The nose of a driverless sprayer holds its battery, electronics and cameras, and needs one removable cover. From the seam with the tank, forward, in mm: the tank's section there is 656 wide, from 482 to 1,070 above ground; two rails 200 either side of the middle start 480 high, climb at 10 degrees and take M6 bolts from below at 60 and 310 along them. A 360 wide battery cradle comes up from beneath, as far as 367 ahead; an antenna reaches 1,046 high at 375. Two cameras, 60 either side, look forward at 864 high, 635 ahead, with a light strip's lead above them, in the middle at 925. Each flank takes a lamp panel, and a separate chin closes the lower front, under a joint that falls backward at 42 degrees from 787 high at the tip. Up to 130 m³/h of cooling air must leave, away from rain. 200 a year; branches scrape it.

A cover this large, at 200 a year, points to vacuum forming: one mould, cheap ABS sheet, and a router for the openings. ABS takes knocks and paint, and lets the antenna's signals through.

It is drawn along the machine's length, so the open end is the seam. The collar tapers by 1.5 degrees and the flanks curve inward toward the front, which frees it from the mould. Edges are rounded to 10 mm. The wall is 3 mm after forming; the sheet stretches to nearly four times its area, so it must start about 12 mm thick. The draw is about as deep as the cover is wide, so the wall must be measured on the first ones.

- The underside climbs at 10 degrees with the rails, and once the chin is off, four bolts release the cover to slide forward.
- A mouth 374 mm wide clears the cradle by 7 mm a side.
- Six slots of 64 × 22 mm underneath let the air out, at no more than 4.6 m/s, sheltered from rain.
- Windows in the flanks take the lamp panels. Two 24 mm holes serve the cameras and an 8 mm hole the light strip.

CAD program (build123d, mm):

```python
"""Hood. Vacuum-formed nose shell, drawn along x and routed. x points forward, with the seam at x = 530; y points left from the middle, z up from the ground."""

import functools
import math
from build123d import *

RIGHT, LEFT = -1, 1
SIDES = (RIGHT, LEFT)
BODY_HALF = 328
FLOOR_HALF, FLOOR_Z = 255, 482
WAIST_Z, SHOULDER_Z = 595, 962
EAVE_HALF, EAVE_Z = 250, 1055
DECK_HALF, DECK_Z = 210, 1070
SEAM_X, NOSE_TIP = 530, 1165
NOSE_WALL, NOSE_EDGE, NOSE_DRAFT = 3, 10, 1.5
FLANK_R, FLANK_START, FLANK_ANGLE = 3000, 625, 6.5  # the flanks curve in from the collar
FLANK_CENTRE = (FLANK_START - FLANK_R * math.sin(math.radians(FLANK_ANGLE)), BODY_HALF - 2 - FLANK_R * math.cos(math.radians(FLANK_ANGLE)))
FLANK_PROFILE = [(-700, 400), (-58, 400), (0, 605), (0, SHOULDER_Z), (-150, 1110), (-700, 1110)]  # outward, z
FRONT_R, CHIN_Z = 1200, 775
FRONT_PROFILE = [(-1100, 400), (-55, 400), (0, CHIN_Z), (0, SHOULDER_Z), (-150, 1110), (-1100, 1110)]
NUT_HEAD = 1.5  # the shells stand on the heads of their rivet nuts
RAIL_TOP, NOSE_RISE = 480, 10  # the nose's underside and the rails under it climb at this angle
NOSE_RAIL = Plane(origin=(SEAM_X, 0, RAIL_TOP), x_dir=(math.cos(math.radians(NOSE_RISE)), 0, math.sin(math.radians(NOSE_RISE))),
                  z_dir=(-math.sin(math.radians(NOSE_RISE)), 0, math.cos(math.radians(NOSE_RISE))))
NOSE_FLOOR = NOSE_RAIL.offset(NUT_HEAD)
CHIN_SLOPE = 42
CHIN_GAP = 1
CHIN_PLANE = Plane(origin=(NOSE_TIP, 0, CHIN_Z + 12), x_dir=(0, 1, 0), z_dir=(math.sin(math.radians(CHIN_SLOPE)), 0, -math.cos(math.radians(CHIN_SLOPE))))
HOOD_MOUTH = [(500, 187), (905, 187), (1015, 150)]  # x, half width of the opening underneath
RAIL_Y, RIVET_NUT_D = 200, 9
HOOD_BOLTS = (60, 310)
HOOD_VENTS, HOOD_VENT = [(x, side * 238) for x in (642, 718, 794) for side in SIDES], (64, 22)  # the cooling air's way out, underneath
CHEEK_WINDOW = [(664, 880), (860, 893), (1012, 884), (1112, 888), (1112, 786), (1022, 762), (925, 640), (664, 632)]  # x, z
CAMERA_Z, CAMERA_BASE, CAMERA_HOLE = 864, 120, 24
STRIP_Z = (910, 940)
STRIP_LEAD_D = 8


def both(half, across=0):
    """A closed outline from one half, mirrored in its first coordinate or, with across=1, in its second."""
    return half + [(a, -b) if across else (-a, b) for a, b in half[::-1]]


BODY_SECTION = both([(FLOOR_HALF, FLOOR_Z), (BODY_HALF, WAIST_Z), (BODY_HALF, SHOULDER_Z), (EAVE_HALF, EAVE_Z), (DECK_HALF, DECK_Z)])


def outline(points, inset=0, corner=0):
    """A polygon, moved in by inset, with round corners."""
    area = sum(a[0] * b[1] - a[1] * b[0] for a, b in zip(points, points[1:] + points[:1]))
    with BuildSketch() as flat:
        Polygon(*(points if area > 0 else points[::-1]), align=None)
        if inset:
            offset(amount=-inset, kind=Kind.INTERSECTION, mode=Mode.REPLACE)
        if corner:
            fillet(flat.vertices(), corner)
    return flat.sketch


def facet(a, b, c, inside):
    """The plane through three points, facing away from a fourth."""
    normal = (Vector(b) - Vector(a)).cross(Vector(c) - Vector(a)).normalized()
    return Plane(origin=a, z_dir=normal if normal.dot(Vector(inside) - Vector(a)) < 0 else -normal)


def faceted(size, centre, facets, inset):
    """A block cut back behind each facet."""
    with BuildPart() as block:
        with Locations(centre):
            Box(*size)
        for plane in facets:
            split(bisect_by=plane.offset(-inset), keep=Keep.BOTTOM)
    return block.part


@functools.cache
def nose_body(inset):
    """Collar, two flanks and the front, each swept from its own profile."""
    inside, draft = (SEAM_X, 0, CHIN_Z), math.tan(math.radians(NOSE_DRAFT))
    square = [facet((SEAM_X, *a), (SEAM_X, *b), (SEAM_X + 1, *a), inside) for a, b in zip(BODY_SECTION, BODY_SECTION[1:])]
    collar = [Plane(origin=p.origin, z_dir=p.z_dir + Vector(draft, 0, 0)) for p in square]
    with BuildPart() as flank:
        revolve(Plane.YZ.offset(FLANK_CENTRE[0]) * outline([(FLANK_CENTRE[1] + FLANK_R + r, z) for r, z in FLANK_PROFILE], inset), Axis((*FLANK_CENTRE, 0), (0, 0, -1)), 25)
    with BuildPart() as core:
        add(faceted((760, 800, 800), (SEAM_X + 320, 0, CHIN_Z), collar, inset))  # it runs on behind the seam, for the forming tool
        add(flank.part, mode=Mode.INTERSECT)
        add(mirror(flank.part, Plane.XZ, mode=Mode.PRIVATE), mode=Mode.INTERSECT)
        front = Plane.XZ * outline([(NOSE_TIP + r, z) for r, z in FRONT_PROFILE], inset)
        swing = Axis((NOSE_TIP - FRONT_R, 0, 0), (0, 0, 1))
        revolve(front.rotate(swing, -60), swing, 120, mode=Mode.INTERSECT)
        split(bisect_by=NOSE_FLOOR.offset(inset), keep=Keep.TOP)
    return core.part


@functools.cache
def hood_skin(inset=0):
    with BuildPart() as skin:
        add(nose_body(inset))
        split(bisect_by=CHIN_PLANE.offset(-CHIN_GAP - inset), keep=Keep.BOTTOM)
        fillet(skin.edges().filter_by(lambda e: e.center().X > SEAM_X - 50), NOSE_EDGE - inset)
    return skin.part


def hood_mouth():
    return outline(both(HOOD_MOUTH, across=1), corner=20)


def hood_vents():
    with BuildSketch() as flat:
        with Locations(*HOOD_VENTS):
            SlotOverall(*HOOD_VENT)
    return flat.sketch


def cheek_window():
    return outline(CHEEK_WINDOW, corner=12)


with BuildPart() as hood:
    add(hood_skin())
    add(hood_skin(NOSE_WALL), mode=Mode.SUBTRACT)
    split(bisect_by=Plane.YZ.offset(SEAM_X), keep=Keep.TOP)
    extrude(Plane.XY.offset(400) * hood_mouth(), amount=350, mode=Mode.SUBTRACT)
    extrude(Plane.XY.offset(400) * hood_vents(), amount=160, mode=Mode.SUBTRACT)
    extrude(Plane.XZ * cheek_window(), amount=400, both=True, mode=Mode.SUBTRACT)
    with BuildSketch(NOSE_FLOOR):
        with Locations(*[(u, side * RAIL_Y) for u in HOOD_BOLTS for side in SIDES]):
            Circle(RIVET_NUT_D / 2)
    extrude(amount=2 * NOSE_WALL, both=True, mode=Mode.SUBTRACT)
    with BuildSketch(Plane.YZ.offset(NOSE_TIP)):
        with Locations(*[(side * CAMERA_BASE / 2, CAMERA_Z) for side in SIDES]):
            Circle(CAMERA_HOLE / 2)
        with Locations((0, sum(STRIP_Z) / 2)):
            Circle(STRIP_LEAD_D / 2)
    extrude(amount=10, both=True, mode=Mode.SUBTRACT)

result = hood.part
```
